Carries the electronics in the nose of a driverless vehicle. Datum: the front of a tube hoop, which leans back by 6 degrees, is z 0, positive forward; x across, y up along its legs.

- Hoop: 25 mm tube, legs at x ±200, M6 threads at y −350, −155, 40 and 478.
- In front: computer 240 × 160, 3.2 kg, at (0, −240); relay 100 × 80 at (−110, −110); router 100 × 84 at (110, −110). Each has two M5 threads at opposite corners, 8 mm in.
- Two light panels, 192 × 384 × 15, at (±170, 273), with M4 threads on 130 × 340.
- Behind: a circuit board at (0, −10) on 150 × 90, under a cover screwed on 175 × 88.
- A 32 mm plug at (−155, −235); cables pass from back to front.
- Above y 60 only 20 mm is free in front.
- 5.5 kg in all, 3 g shocks, some damp. 20 a year.

One plate for everything lets the electronics be wired on the bench and fitted as a unit. At 5.5 kg and 3 g it carries about 160 N, so stiffness matters more than strength: 2 mm of 5052, laser-cut with every hole in one run, then folded.

The light panels span x 74 to 266 and so cover the hoop's legs. No screw fits there, and the plate is free for 438 mm between y 40 and 478. Folded edges stiffen that length. The sides fold back, 20 mm deep, which leaves the panels' sides free. The top folds forward, 14 mm deep, and stays behind the panels' front.

The plate is 544 mm wide, just past the panels. Eight 6.6 mm holes take the hoop's screws. Four 40 mm holes pass the cables: one above the computer, one below it, and one behind each light panel. The board's posts are pressed into 4.2 mm holes.

The part in OpenSCAD (millimetres):

```openscad
// Equipment plate. Screwed to the hoop below and above the light panels; its sides fold back and its top forward, so that they can't swing.

$fn = 96;
eps = 0.01;

SIDES = [-1, 1];  // left, right

// ISO 273 clearance holes
CLEAR_4 = 4.5;
CLEAR_5 = 5.5;
CLEAR_6 = 6.6;
GROMMET = 40;  // its hole

FACE_SLOPE = 0.11;
SHOULDER_Z = 1036;
TRAY_T = 2;
LED_PANEL_Y = 170;
LED_PANEL_Z = 1307;
LED_PANEL_SCREWS = [130, 340];
RAIL_Y = 200;
HOOP_SCREWS = [for (side = SIDES, y = [-350, -155, 40, 478]) [side * RAIL_Y, y]];
BOARD_SCREWS = [150, 90];
NOSE_UNITS = [  // size, place
    [[240, 160], [0, -240]],     // Computer
    [[100, 80], [-110, -110]],   // Safety relay
    [[100, 84], [110, -110]],    // Cellular router
];
CONTROLLER_AT = [0, -10];
EQUIPMENT_Y = [-375, 492];
EQUIPMENT_HALF = 272;
EQUIPMENT_FLANGES = [20, 14];  // at the sides, at the top
CASE_SCREWS = [175, 88];
NOSE_PLUG_AT = [-155, -235];
NOSE_PLUG_D = 32;
LED_PANEL_AT = [for (side = SIDES)
    [side * LED_PANEL_Y, (LED_PANEL_Z - SHOULDER_Z) * sqrt(1 + pow(FACE_SLOPE, 2))]];
EQUIPMENT_CABLE_HOLES = [
    [0, -110],
    [0, -350],
    for (p = LED_PANEL_AT) [p[0] - 30 * sign(p[0]), p[1]],
];

t = TRAY_T;
half = EQUIPMENT_HALF - 2 * t;
low = EQUIPMENT_Y[0];
high = EQUIPMENT_Y[1];
sides = EQUIPMENT_FLANGES[0];
top = EQUIPMENT_FLANGES[1];

function grid(size, at = [0, 0]) =
    [for (i = SIDES, j = SIDES) at + [i * size[0] / 2, j * size[1] / 2]];

// Two screws, in opposite corners
function unit_screws(size, at) =
    [for (i = SIDES) at + i * (size - [16, 16]) / 2];

module holes(points, diameter) {
    for (p = points)
        translate([p[0], p[1], -eps])
            cylinder(d = diameter, h = t + 2 * eps);
}

// A flange folded from the sheet's edge at x = 0 towards +y, with an inner
// radius of t; length is the straight part. It runs along z, centred.
module flange(width, length) {
    linear_extrude(height = width, center = true) {
        translate([-t, 0])
            square(t);
        translate([0, 2 * t])
            intersection() {
                difference() {
                    circle(r = 2 * t);
                    circle(r = t);
                }
                translate([0, -3 * t])
                    square(3 * t);
            }
        translate([t, 2 * t])
            square([t, length]);
    }
}

module side_flange() {
    translate([half, (low + high) / 2, t])
        rotate([-90, 0, 0])
            flange(high - low, sides - 2 * t);
}

difference() {
    union() {
        translate([-half, low, 0])
            cube([2 * half, high - low, t]);
        side_flange();
        mirror([1, 0, 0])
            side_flange();
        translate([0, high, 0])
            rotate([90, 0, 90])
                flange(2 * (half - 2 * t), top - 2 * t);
    }
    holes(HOOP_SCREWS, CLEAR_6);
    for (unit = NOSE_UNITS)
        holes(unit_screws(unit[0], unit[1]), CLEAR_5);
    for (at = LED_PANEL_AT)
        holes(grid(LED_PANEL_SCREWS, at), CLEAR_4);
    holes(grid(BOARD_SCREWS, CONTROLLER_AT), 4.2);
    holes(grid(CASE_SCREWS, CONTROLLER_AT), CLEAR_4);
    holes(EQUIPMENT_CABLE_HOLES, GROMMET);
    holes([NOSE_PLUG_AT], NOSE_PLUG_D + 0.3);
}
```
